- Ties a battery tray to the spine of a small aircraft, and stops the battery from sliding aft when the aircraft is thrown.
- y runs aft from the spinner's tip, z up from the thrust line; the part stands on the centre plane.
- Tray: 3 mm thick, top at z 45.5. It can be slotted for this part.
- Spine: a strip whose underside rises from z 51 at y 173 to z 63 at y 327.
- A frame's rear face at y 173 is the front limit; the next frame stands at y 347. Just ahead of that one, a bar that ties the wings together crosses the fuselage, from y 331 to 344 and z 50 to 54.
- Battery: strapped under the tray, its rear end at y 314.6.
- Two straps, 20 mm wide and 1.4 mm thick, cross the tray's top at y 211 and 281.
- Landing: 215 N down. Throw: 1.4 kg at 5 g, 70 N aft.
- Yearly need: 150.

Both loads lie in one upright plane, so a flat plate does the job. It is 3 mm plywood, cut by laser and glued in.

The top edge follows the strip, 0.12 mm below it for glue. Over 154 mm of length the bond has 462 mm², so 215 N loads it with 0.5 MPa. Height grows from under 6 mm in front to about 17.5 mm behind.

Two tabs, 14 mm wide, drop into the tray at y 245 and 300. Notches 22 mm wide and 2.5 mm high let the straps pass between plate and tray.

At the rear a hook reaches through the tray to 18 mm below its underside, 0.3 mm behind the battery. It is 12 mm deep. With 70 N acting 15 mm below the tray's top it bends at 14 MPa, which birch plywood takes. Its front corner is sloped to lead the battery in.

CAD program (FreeCAD, mm):

```python
"""Battery hanger. Seen from the side: the program's x is the brief's y (aft), its y is the brief's z (up), and its z = 0 is the centre plane. It hangs the tray from the fuselage's crown; the straps run through its notches, and its hook stops the battery in the throw"""

import math
import FreeCAD as App
import Part
from FreeCAD import Vector

HULL = [
    (46.5, 22.3, -22.3, 22.3, 0, 2, 2),
    (66, 28.5, -25.5, 29.5, 2, 2.1, 2.1),
    (102, 37.5, -31, 40, 6, 2.3, 2.5),
    (160, 46.5, -39, 52, 14, 2.6, 3.1),
    (230, 52.5, -44, 60, 25, 3, 3.9),
    (310, 56, -46, 65, 34, 3.6, 5),
    (410, 56, -44, 68, 37, 3.8, 5.6),
    (510, 54, -39, 63, 33, 3.6, 5.2),
    (630, 48, -32, 53, 26, 3.1, 3.9),
    (770, 40, -24, 42, 18, 2.8, 3),
    (910, 34, -18, 33, 12, 2.6, 2.6),
    (1010, 33, -16, 29, 9, 2.6, 2.5),
    (1105, 32, -14, 26, 8, 2.6, 2.4),
    (1190, 26, -8, 21, 7, 2.6, 2.4),
    (1250, 18, 4, 12, 8, 2.6, 2.4),
    (1300, 13, 6, 10, 8, 2.6, 2.4)]
HULL_WALL = 1.4
HULL_INSIDE = HULL_WALL + 0.18
HULL_DRAFT = 1.6  # crown and belly fall away from the joint, so that the halves leave their tools
STRIP_DEPTH = (HULL_INSIDE + 0.03, 2.55)
FRAME_T = 3
FRAME_Y = {"nose": 170, "wing": 347, "bay": 491, "radio": 775, "boom": 870}  # front faces
BATTERY_TRAY_Z = 42.5
HANGER_END_Y, HANGER_TABS_Y, HANGER_TAB, HOOK_DEPTH = 327, (245, 300), 14, 18
CELL_PITCH = 22.4
SERIES, PARALLEL = 6, 3
PACK_L, PACK_H = SERIES * CELL_PITCH + 1.2, PARALLEL * CELL_PITCH + 1.2
CASE_WALL = 0.9
BUMPER_T = 4
CASE_L = PACK_L + 2 * (CASE_WALL + 0.1)
PACK_AT = (0, FRAME_Y["nose"] + FRAME_T + BUMPER_T + CASE_L / 2, BATTERY_TRAY_Z - CASE_WALL - 0.1 - PACK_H / 2)
STRAP_OFFSET = 35
STRAP_W = 20


def evenly(a, b, count):
    return [a + (b - a) * k / count for k in range(count + 1)]


def row_at(rows, t):
    """The row at t, on curves that pass through all rows without overshooting; straight beyond the ends."""
    rates = [[(v - u) / (b[0] - a[0]) for u, v in zip(a, b)] for a, b in zip(rows, rows[1:])]
    if not rows[0][0] < t < rows[-1][0]:
        end = 0 if t <= rows[0][0] else -1
        return [v + rate * (t - rows[end][0]) for v, rate in zip(rows[end], rates[end])][1:]
    slopes = [rates[0], *([2 * p * q / (p + q) if p * q > 0 else 0 for p, q in zip(a, b)] for a, b in zip(rates, rates[1:])), rates[-1]]
    k = sum(r[0] <= t for r in rows) - 1
    h = rows[k + 1][0] - rows[k][0]
    f = (t - rows[k][0]) / h
    return [(1 + 2 * f) * (1 - f) ** 2 * a + f * (1 - f) ** 2 * h * p + f * f * (3 - 2 * f) * b + f * f * (f - 1) * h * q
            for a, b, p, q in zip(rows[k], rows[k + 1], slopes[k], slopes[k + 1])][1:]


def faired(rows, t):
    """As row_at, eased like a lofting batten."""
    near = [[math.comb(8, k) / 256 * v for v in row_at(rows, t + 7 * (k - 4))] for k in range(9)]
    return [sum(column) for column in zip(*near)]


def behind(name):
    return FRAME_Y[name] + FRAME_T


def seam_z(y, depth):
    """The crown's height at y, depth under the surface."""
    return faired(HULL, y)[2] - depth * math.cos(math.radians(HULL_DRAFT))


HOOK_Y = PACK_AT[1] + CASE_L / 2 + 0.3

front, foot, tip = behind("nose") + 0.1, BATTERY_TRAY_Z + FRAME_T, BATTERY_TRAY_Z - HOOK_DEPTH

crown = [Vector(y, seam_z(y, STRIP_DEPTH[1]) - 0.12, 0) for y in evenly(front, HANGER_END_Y, 8)]
top = Part.BSplineCurve()
top.interpolate(crown)
sides = Part.makePolygon([
    crown[-1],
    Vector(HANGER_END_Y, tip, 0),
    Vector(HOOK_Y + 2.5, tip, 0),
    Vector(HOOK_Y, tip + 6, 0),
    Vector(HOOK_Y, foot, 0),
    Vector(front, foot, 0),
    crown[0]])
profile = Part.Face(Part.Wire([top.toShape(), *sides.Edges]))

tab_h = 2 * FRAME_T - 0.4
tabs = [Part.makeBox(HANGER_TAB, tab_h, FRAME_T, Vector(y - HANGER_TAB / 2, foot - tab_h / 2, -FRAME_T / 2))
        for y in HANGER_TABS_Y]

notches = []
for side in (-1, 1):
    y = PACK_AT[1] + side * STRAP_OFFSET
    notch = Part.makeBox(STRAP_W + 2, 5, FRAME_T, Vector(y - (STRAP_W + 2) / 2, foot - 2.5, -FRAME_T / 2))
    notches.append(notch.makeFillet(1, [e for e in notch.Edges if e.BoundBox.ZLength > FRAME_T / 2]))

hanger = profile.extrude(Vector(0, 0, FRAME_T / 2))
hanger = hanger.multiFuse([profile.extrude(Vector(0, 0, -FRAME_T / 2)), *tabs])
for notch in notches:
    hanger = hanger.cut(notch)

result = hanger.removeSplitter()
Part.show(result)
```
